We need a push handle for a wheeled oil drainer, 3,000 a year. Datum: the point midway between the feet of its two legs, on their centre lines.

Two sockets on the tank, 95 mm to either side, take upright round legs 18 mm across. They are 55 mm high, and each has a 6.6 mm hole in its front, 27.5 mm up. The handle drops in from above and must be removable.

The grip should be 250 to 350 mm up. A bowl above the tank reaches 23 mm in front of the datum when lowered; keep 70 mm between it and the grip, measured horizontally, for knuckles. A small steel hook for the hose goes on the outside of the right leg, 233 mm up and 62 mm forward, and needs a straight stretch there.

The user pushes or pulls with 150 N. Hands are oily, and the handle is wiped daily.

One bent tube gives both legs and the grip without a joint. It is S235, 18 x 2.5 mm, chrome plated because it is handled and wiped every day.

The legs rise 175 mm, then lean forward to a grip 280 mm up and 112 mm out. That leaves 80 mm to the bowl, measured horizontally. The hook's place falls on the straight, sloping part. All four bends have a 36 mm radius, two diameters, so one bending tool does them all. The grip keeps 118 mm of straight.

M6 threads are tapped through both walls of each leg, at the sockets' holes; no nut has to be held behind the tube. This is the weakest section. With 75 N a leg, 252 mm above the screw, the moment is 19 N m. The drilled tube has a section modulus of about 220 mm³, so it sees 86 MPa.

The part in OpenSCAD (millimetres):

```openscad
// Handle.

$fn = 96;

HANDLE_D = 18;
HANDLE_WALL = 2.5;
HANDLE_BEND = 36;
HANDLE_X = 95;
HANDLE_LEG = 175;
HANDLE_REACH = 112;
HANDLE_H = 280;
SOCKET_H = 55;
SCREW_D = 6;

eps = 0.01;

slope_angle = atan2(HANDLE_REACH, HANDLE_H - HANDLE_LEG);
slope_length = norm([HANDLE_REACH, HANDLE_H - HANDLE_LEG]);
setback = HANDLE_BEND * tan(slope_angle / 2);  // from the leg's corner to its bend


module bend(d, angle) {
    rotate_extrude(angle = angle)
        translate([HANDLE_BEND, 0])
            circle(d = d);
}


// Solid rod along the handle's centre line, lengthened at its feet by extra.
module handle_path(d, extra = 0) {
    for (side = [0, 1])
        mirror([side, 0, 0])
            translate([-HANDLE_X, 0, 0]) {
                // Upright leg and the bend above it
                translate([0, 0, -extra])
                    cylinder(d = d, h = HANDLE_LEG - setback + extra + eps);
                translate([0, -HANDLE_BEND, HANDLE_LEG - setback])
                    rotate([90, 0, 90])
                        bend(d, slope_angle);

                // Sloping arm and the bend into the grip
                translate([0, 0, HANDLE_LEG])
                    rotate([slope_angle, 0, 0]) {
                        translate([0, 0, setback - eps])
                            cylinder(d = d, h = slope_length - HANDLE_BEND - setback + 2 * eps);
                        translate([HANDLE_BEND, 0, slope_length - HANDLE_BEND])
                            rotate([90, 0, 0])
                                rotate(90)
                                    bend(d, 90);
                    }
            }

    // Grip
    translate([0, 0, HANDLE_LEG])
        rotate([slope_angle, 0, 0])
            translate([0, 0, slope_length])
                rotate([0, 90, 0])
                    cylinder(d = d, h = 2 * (HANDLE_X - HANDLE_BEND + eps), center = true);
}


// Tube along a centre line.
module swept(d, wall) {
    difference() {
        handle_path(d);
        handle_path(d - 2 * wall, extra = eps);
    }
}


module screw_holes() {
    for (x = [-HANDLE_X, HANDLE_X])
        translate([x, 0, SOCKET_H / 2])
            rotate([90, 0, 0])
                cylinder(d = SCREW_D, h = 2 * HANDLE_D, center = true);
}


module handle() {
    difference() {
        swept(HANDLE_D, HANDLE_WALL);
        screw_holes();
    }
}

handle();
```
